A small spring is wanted to push a sliding block against the edge of steel strip in a hand-fed press tool, with 3 to 4 N while the strip is in place. It works between the block's flat back, 30 mm wide, which is the datum, and a pocket wall 5.4 mm behind it; the block can move 0.6 mm forward, where the spring must still press, and 0.8 mm back. The pocket is 35 mm wide and 5 mm high, with 2.5 mm corner radii at the wall and a flat floor, and its roof is open over the middle 25 mm, where a tail on the block passes just above the spring; there is light oil, no room for fasteners, and a need for 20 springs a year.

A shallow vee standing on edge fits this low pocket: its back bears on the block and its two tips on the wall. Across the tips it measures 29 mm, so each end reaches 2 mm under the roof and the spring is trapped without a fastener. A width of 4.7 mm leaves 0.3 mm of height free.

The strip is 0.3 mm thick. It sits at a bend of 42 degrees but is bent 7 further when made, which preloads it by about 0.88 mm. With 15 mm from the middle to each tip, the force is 6 x 206,000 x 0.0106 x 0.88 / 15³ = 3.4 N. Some preload remains when the block is 0.6 mm forward. At 0.8 mm back, the stress is 1.5 x 206,000 x 0.3 x 1.68 / 15² = 690 MPa, which hardened spring steel bears.

For 20 a year I laser cut hardened strip and bend it over a mandrel. The inside radius of 6 mm is 20 thicknesses, so the strip does not crack. Tumbling takes off the cut burr.

The model, in build123d:

```python
"""Leaf spring. A shallow vee on edge: its back, at x = 0, bears on the block, its tips on the pocket wall."""

from math import cos, radians, sin
from build123d import *

CHAMBER_L = 13
PUSHER_TRAVEL = 0.6
EAR_L = 7
LEAF_T = 0.3
LEAF_W = 4.7
LEAF_R = 6
LEAF_ANGLE = 42
LEAF_RISE = CHAMBER_L - PUSHER_TRAVEL - EAR_L
LEAF_LEG = (LEAF_RISE - LEAF_R - LEAF_T + LEAF_R * cos(radians(LEAF_ANGLE / 2))) / sin(radians(LEAF_ANGLE / 2))

half = radians(LEAF_ANGLE / 2)
r = LEAF_R + LEAF_T / 2
x, y = LEAF_R + LEAF_T - r * cos(half), r * sin(half)
with BuildPart() as leaf:
    with BuildSketch():
        with BuildLine():
            ThreePointArc((x, -y), (LEAF_T / 2, 0), (x, y))
            for side in -1, 1:
                PolarLine((x, side * y), LEAF_LEG, side * (90 - LEAF_ANGLE / 2))
        trace(line_width=LEAF_T)
    extrude(amount=LEAF_W)

result = leaf.part
```
